In the wheel drive of a guided vehicle, this fixed internal gear takes the reaction of the first planetary stage. Three planets of 27 teeth, module 1.25 and 20° pressure angle run in it on a radius of 28.125 mm; measured from the flange's motor side, they fill stations 7.8 to 21.8 mm, with 0.2 mm of play either way. The gear sits in a 110 mm bore between a shoulder at 23 and a face at 6.6, where two 4 mm dowels on a 102 mm circle stand 8 mm out of the shoulder; it runs in oil, holds 40 N m at the peak, and 1,000 are needed a year.

The planets reach 28.125 + 16.875 = 45 mm from the axis, so the ring has 72 teeth. Each planet loads it with 40 / 0.045 / 3 = 296 N, which puts about 300 MPa on the flanks.

That is low enough for 42CrMo4 bought at 30 HRC. The ring is turned from tube and broached, with no quench afterwards to distort the teeth. The outside is ground to 109.96 mm, held by the teeth, so seat and teeth run true.

At 16 mm wide, from 7 to 23, it covers the planets at both ends of their play and keeps 0.4 mm of its own. The dowel holes are 4.08 mm and go right through. They leave 2.4 mm of steel to the tooth roots and 1.9 mm to the outside. Each dowel carries 40 / 0.102 = 392 N. Chamfers of 1 mm lead the ring into its bore.

CAD program (build123d, mm):

```python
"""First ring gear."""

import math
from build123d import *

EDGE, LEAD = 0.5, 1  # chamfer on an edge; chamfer that leads a seat or seal in
FIT = 0.04
RING_TEETH = 72
PRESSURE_ANGLE, BACKLASH = 20, 0.04  # off each tooth
MODULE_1 = 1.25
RING_1_D, RING_1_Z = 110, (7, 23)
RING_DOWEL, RING_DOWEL_PCD = (4, 16), 102  # ISO 8734


def polar(radius, angle):
    return radius * math.cos(math.radians(angle)), radius * math.sin(math.radians(angle))


def circle_of(pcd, count, start=0):
    return [polar(pcd / 2, start + 360 * k / count) for k in range(count)]


DOWEL_HOLES = circle_of(RING_DOWEL_PCD, 2)


def half_section(profile):
    """A turned piece's half section through (diameter, z) corners; a third number chamfers that corner, or rounds it if negative."""
    with BuildSketch() as sketch:
        with BuildLine():
            Polyline(*[(p[0] / 2, p[1]) for p in profile], close=True)
        make_face()
        for d, z, size in (p for p in profile if len(p) == 3):
            corner = sketch.vertices().sort_by_distance((d / 2, z))[0]
            chamfer(corner, size) if size > 0 else fillet(corner, -size)
    return Plane.XZ * sketch.sketch


def facing(z, points, way=1):
    """Places at station z that look toward the wheel (way 1) or the motor's end (way -1)."""
    return [Location((x, y, z), (0 if way > 0 else 180, 0, 0)) for x, y in points]


def gear_outline(module, teeth, inside=False):
    """Involute teeth with one on +x; inside: the hole of a ring gear. Tips are left long for the blank to trim."""
    pitch_r, angle = module * teeth / 2, math.radians(PRESSURE_ANGLE)
    base_r = pitch_r * math.cos(angle)
    low, high = (pitch_r - 1.1 * module, pitch_r + 1.25 * module) if inside else (pitch_r - 1.25 * module, pitch_r + 1.1 * module)
    involute = lambda a: math.tan(a) - a
    thick = math.pi * module / 2 + (BACKLASH if inside else -BACKLASH)
    half = lambda r: math.degrees(thick / 2 / pitch_r + involute(angle) - involute(math.acos(min(base_r / r, 1))))
    start, step = max(base_r, low), 360 / teeth
    with BuildSketch() as sketch:
        with BuildLine():
            for k in range(teeth):
                at = lambda r, side, tooth=k: polar(r, tooth * step + side * half(r))
                for side in (-1, 1):
                    ThreePointArc(at(start, side), at((2 * start + high) / 3, side), at(high, side))
                    if start > low:
                        Line(at(low, side), at(start, side))
                Line(at(high, -1), at(high, 1))
                Line(at(low, 1), at(low, -1, k + 1))
        make_face()
    return sketch.sketch


def tip_d(module, teeth, inside=False):
    return module * (teeth + (-2 if inside else 2))


FIRST_RING = [(RING_1_D - FIT, RING_1_Z[0], LEAD), (RING_1_D - FIT, RING_1_Z[1], LEAD), (tip_d(MODULE_1, RING_TEETH, True), RING_1_Z[1], EDGE), (tip_d(MODULE_1, RING_TEETH, True), RING_1_Z[0], EDGE)]

with BuildPart() as ring:
    revolve(half_section(FIRST_RING), axis=Axis.Z)
    extrude(gear_outline(MODULE_1, RING_TEETH, inside=True), amount=RING_1_Z[1], dir=(0, 0, 1), mode=Mode.SUBTRACT)
    with Locations(*facing(RING_1_Z[1], DOWEL_HOLES)):
        Hole(RING_DOWEL[0] / 2 + FIT)

result = ring.part
```
